- Front and two sides of a heated water bath at the front of a kitchen machine.
- Datum: the left end of the front face; heights from the stand.
- A deck, 683 mm wide, closes the top at height 109. The back panel is 322 mm behind the front.
- The machine's frame starts 63 mm behind the front, and its tubes reach up to 65. In front of it there is free room down to the stand.
- Thermostat: 10 mm threaded neck, 617 mm from the left, height 71. Its knob is 52 mm across and needs marks at each quarter turn.
- Signal lamp: 10 mm neck, 556 mm from the left, height 71.
- The wiring room behind the front must breathe, yet keep out splashes from above.
- Steam, fat, daily wiping. Quantity: 150 a year.

A smooth front without seams is easiest to wipe, so front and sides are one U, folded from 1 mm stainless 304. The deck and back panel, welded on, make it stiff.

The front is 79 mm tall, from 30 to 109, and hides the frame and the wiring. Behind the frame's front the sides are cut off at height 65, so they stand on the tubes; the cut starts 0.5 mm before the frame.

The thermostat and lamp get 10.3 mm holes. Four marks, 4 x 1.5 mm, are pressed 0.2 mm deep at 30 mm radius, just outside the knob. They can't wear off like print.

Four louvres in the right side open downward, so air passes and splashes run off. A turret punch makes holes, marks and louvres in one clamping, with a stock louvre tool; then the sheet is folded and its edges brushed.

CAD program (FreeCAD, mm):

```python
"""Bath housing. x = 0 lies 306 right of the front's left end, y = 0 lies 382 behind the front, and z = 0 is the stand."""

import math
import FreeCAD as App
import Part
from FreeCAD import Vector

EDGE_BREAK, SMALL_HOLE = 0.2, 13  # brushed onto the cut edges of the large panels; on smaller holes it isn't drawn
TUBE = 40
FRONT = -319
SILL_Z = 25
SILL_TOP = SILL_Z + TUBE
MID_Y = -80
LOUVRE = (50, 12, 4.5)  # the turret's stock tool, with square ends
BATH_X, BATH_Y, BATH_Z = (-306, 377), (-382, MID_Y + TUBE / 2), (30, 109)
BATH_LOUVRES = [(-325 + 68.5 * k, 84) for k in range(4)]
DIAL, LAMP = (311, 71), (250, 71)


def prism(points, direction):
    return Part.Face(Part.makePolygon(points + points[:1])).extrude(direction)


def block(xs, ys, zs):
    return Part.makeBox(xs[1] - xs[0], ys[1] - ys[0], zs[1] - zs[0], Vector(xs[0], ys[0], zs[0]))


def rounded_block(xs, ys, zs, r):
    """A block with its two upright front edges rounded."""
    body = block(xs, ys, zs)
    middle = (zs[0] + zs[1]) / 2
    edges = [e for e in body.Edges
             if abs(e.CenterOfMass.y - ys[0]) < 0.01 and abs(e.CenterOfMass.z - middle) < 0.01]
    return body.makeFillet(r, edges)


def louvres(panel, x, centres, t):
    """Hoods on the panel's face at x, open toward -z."""
    length, width, height = LOUVRE
    hood = prism([Vector(0, -length / 2, -width / 2), Vector(0, -length / 2, width / 2),
                  Vector(height, -length / 2, -width / 2)], Vector(0, length, 0))
    hood = hood.common(prism([Vector(0, -length / 2, -width), Vector(0, length / 2, -width),
                              Vector(height, length / 2 - height, -width),
                              Vector(height, height - length / 2, -width)], Vector(0, 0, 2 * width)))
    panel = panel.fuse([hood.translated(Vector(x, y, z)) for y, z in centres])
    panel = panel.cut([hood.translated(Vector(x - t, y, z)) for y, z in centres])
    return panel.removeSplitter()


def break_edges(panel, size, least=SMALL_HOLE):
    """Chamfers the cut edges of a sheet or tube piece on both its sides, but for holes under the least size."""
    wedges, wall = [], 2 * panel.Volume / panel.Area
    for edge in panel.Edges:
        faces = panel.ancestorsOfType(edge, Part.Face)
        corner = edge.valueAt((edge.FirstParameter + edge.LastParameter) / 2)
        m, n = [f.normalAt(*f.Surface.parameter(corner)) for f in (faces[0], faces[-1])]
        if m.dot(n) > 0.4:
            continue
        a = corner + (m - n * 2) * size
        b = corner + (n - m * 2) * size
        c = corner + (m + n) * size
        section = Part.Face(Part.makePolygon([a, b, c, a]))
        curve = edge.Curve
        if isinstance(curve, Part.Line) and edge.Length > 1.4 * wall:  # shorter ones run through the sheet
            start, end = edge.valueAt(edge.FirstParameter), edge.valueAt(edge.LastParameter)
            wedges.append(section.translated(start - corner).extrude(end - start))
        elif isinstance(curve, Part.Circle) and not (edge.isClosed() and 2 * curve.Radius < least):
            angle = math.degrees(edge.Length / curve.Radius)
            section = section.rotated(curve.Center, curve.Axis, -angle / 2)
            wedges.append(section.revolve(curve.Center, curve.Axis, angle))
    return panel.cut(wedges).removeSplitter()


DIAL_TICKS, TICK = (0, 90, 180, 270), (4, 1.5)

(x0, x1), (y0, y1) = BATH_X, BATH_Y
housing = rounded_block(BATH_X, BATH_Y, BATH_Z, 2)
housing = housing.cut(rounded_block((x0 + 1, x1 - 1), (y0 + 1, y1 + 1), BATH_Z, 1))
housing = housing.cut(block(BATH_X, (FRONT - 0.5, y1), (BATH_Z[0], SILL_TOP)))
for x, z in (DIAL, LAMP):
    housing = housing.cut(Part.makeCylinder(10.3 / 2, 2, Vector(x, y0, z), Vector(0, 1, 0)))
housing = louvres(housing, x1, BATH_LOUVRES, 1)
housing = break_edges(housing, EDGE_BREAK)

dial_centre = Vector(DIAL[0], y0, DIAL[1])
tick = Part.makeBox(TICK[0], 0.2, TICK[1], dial_centre + Vector(30 - TICK[0] / 2, 0, -TICK[1] / 2))
housing = housing.cut([tick.rotated(dial_centre, Vector(0, -1, 0), angle) for angle in DIAL_TICKS])

result = housing.removeSplitter()
Part.show(result)
```
